Datum: this part's lower rim. It screws onto the top of a pump's cylinder, clamps the plunger's guide bush and keeps the loose bottle cap on.

- Cylinder thread: right-hand, pitch 3 mm, 3.5 turns from 6.1 up; root 25.08 mm and crest 26.48 at the start, both narrowing 0.8° a side upward; crests 0.7 wide, flanks 35°.
- Cylinder lugs: four saw teeth, 27.7 mm across, from below the rim up to 3.6. Their steep faces resist unscrewing.
- Guide bush: 24.7 mm flange with its top at 21.0.
- Plunger: up to 13.2 mm across, sliding and turning through the top.
- Bottle cap: top face at −0.4, with a 28.1 mm hole.

The return spring pushes the bush up with 10.5 N. Users turn the plunger often, and this part must not work loose. It is fitted by machine, 500,000 a year, and gets oily.

The part has to go on by turning and then stay, so it combines a thread with a ratchet, in moulded PP.

The thread ridge is 0.65 mm high, which is 2 × 0.65 / 26.85 = 4.8% of the bore and can still be stripped off the core. Its 2.5 turns overlap the cylinder's thread by 0.55 mm and bear on its underside.

Round the rim are 24 notches for the four lugs. One notch is 15°, or 0.125 mm of thread travel, so the collar locks close to the point where the bush is tight. The lugs reach 0.43 mm past the 26.85 mm bore.

The top is 1.5 mm thick and presses on the bush at 21.0; its 13.8 mm hole clears the plunger. The outside is 30 mm by 22.5 high, and the rim covers the edge of the cap's hole by 1.1 mm. Sixty fine flutes run along the mould's pull.

CAD program (CadQuery, mm):

```python
"""Collar."""

from math import cos, radians, sin, tan
import cadquery as cq

blend = 0.3
draft_angle = 0.8
draft = tan(radians(draft_angle))
play = 0.3
crest_w, flank = 0.7, tan(radians(35))  # of the moulded threads
top_d = 24.7
mouth_z = 33.7
collar_d, collar_z, collar_h, collar_edge = 30, 13.9, 22.5, 1.2
flutes, flute_depth, flute_w = 60, 0.3, 1.1
collar_top, collar_bore_d, collar_thread = 1.5, 26.85, 0.65  # the deepest thread that strips off its core
thread_pitch, thread_depth, thread_z, thread_turns = 3, 0.7, 20, 3.5
notches = 24
notch_d = 27.9
ratchet_h = 4
wiper_bore_d = 13.5


def turned(*points):
    """A body of revolution about z, from points (diameter, height) or (diameter, height, corner radius)."""
    corners = [(p[0] / 2, p[1]) for p in points]
    profile = cq.Sketch().polygon(corners + corners[:1])
    for d, z, radius in (p for p in points if len(p) == 3):
        profile = profile.reset().vertices(cq.selectors.NearestToPointSelector((d / 2, z, 0))).fillet(radius)
    return cq.Workplane("XZ").placeSketch(profile.reset()).revolve(360, (0, 0, 0), (0, 1, 0))


def coned(d, rise):
    """The diameter of a threaded wall, so much higher than where it is d."""
    return d - 2 * draft * rise


def ridge(root_d, crest_d, z, pitch, turns):
    """A right-hand thread with a round crest, rooted in the drafted wall that carries it; the diameters hold at its start."""
    foot_r = root_d / 2 + 0.3
    foot_w = crest_w + 2 * (foot_r - crest_d / 2) * flank
    slant_h = pitch * turns / cos(radians(draft_angle))  # along the drafted wall
    helix = cq.Wire.makeHelix(pitch, slant_h, root_d / 2, center=cq.Vector(0, 0, z), angle=-draft_angle)
    section = (
        cq.Sketch()
        .polygon([
            (foot_r, z - foot_w / 2),
            (crest_d / 2, z - crest_w / 2),
            (crest_d / 2, z + crest_w / 2),
            (foot_r, z + foot_w / 2),
            (foot_r, z - foot_w / 2),
        ])
        .vertices("<X")
        .fillet(0.4)
        .reset()
    )
    return cq.Workplane("XZ").placeSketch(section).sweep(cq.Workplane(obj=helix), isFrenet=True)


def ratchet(root_d, crest_d, count, z, turn):
    """Saw teeth, whose steep faces meet when the collar is turned back: the barrel's lugs, or the collar's notches."""
    ramp = radians(360 / notches - 1)
    ramp_end = (root_d / 2 * cos(ramp), root_d / 2 * sin(ramp))
    tooth = (
        cq.Workplane("XY", origin=(0, 0, z))
        .polyline([(root_d / 2, 0), (crest_d / 2, 0), (crest_d / 2, 0.4), ramp_end])
        .close()
        .extrude(ratchet_h, taper=draft_angle)
    )
    return cq.Workplane("XY").polarArray(0, turn, 360, count).eachpoint(lambda loc: tooth.val().moved(loc))


under, lean, hole_d = collar_h - collar_top, draft * collar_h, wiper_bore_d + play
overlap = thread_depth + collar_thread - (collar_bore_d - coned(top_d, collar_z - mouth_z)) / 2
start = thread_z + thread_pitch - crest_w - flank * overlap - collar_z  # its ridge bears on the underside of the barrel's
root_d = coned(collar_bore_d, start)

flute_r = (collar_d + lean) / 2 - flute_depth
flute_profile = cq.Wire.makePolygon(
    [
        cq.Vector(flute_r, 0, 1),
        cq.Vector(flute_r + 2 * flute_depth, -flute_w, 1),
        cq.Vector(flute_r + 2 * flute_depth, flute_w, 1),
    ],
    close=True,
)
flute = cq.Solid.extrudeLinear(flute_profile, [], cq.Vector(-draft, 0, 1) * collar_h)

collar = (
    turned(
        (collar_bore_d + 0.1, 0),
        (collar_d + lean, 0),
        (collar_d - lean, collar_h, collar_edge),
        (hole_d, collar_h),
        (hole_d, under),
        (coned(collar_bore_d, under), under, 2 * blend),
        (coned(root_d, -1.5), start - 1.5),
    )
    .rotate((0, 0, 0), (0, 0, 1), 100)
    .cut(cq.Workplane("XY").polarArray(0, 0, 360, flutes).eachpoint(lambda loc: flute.moved(loc)))
    .union(ridge(root_d, root_d - 2 * collar_thread, start, thread_pitch, thread_turns - 1))
    .cut(ratchet(collar_bore_d - play, notch_d, notches, 0, -0.5))
)

result = collar
```
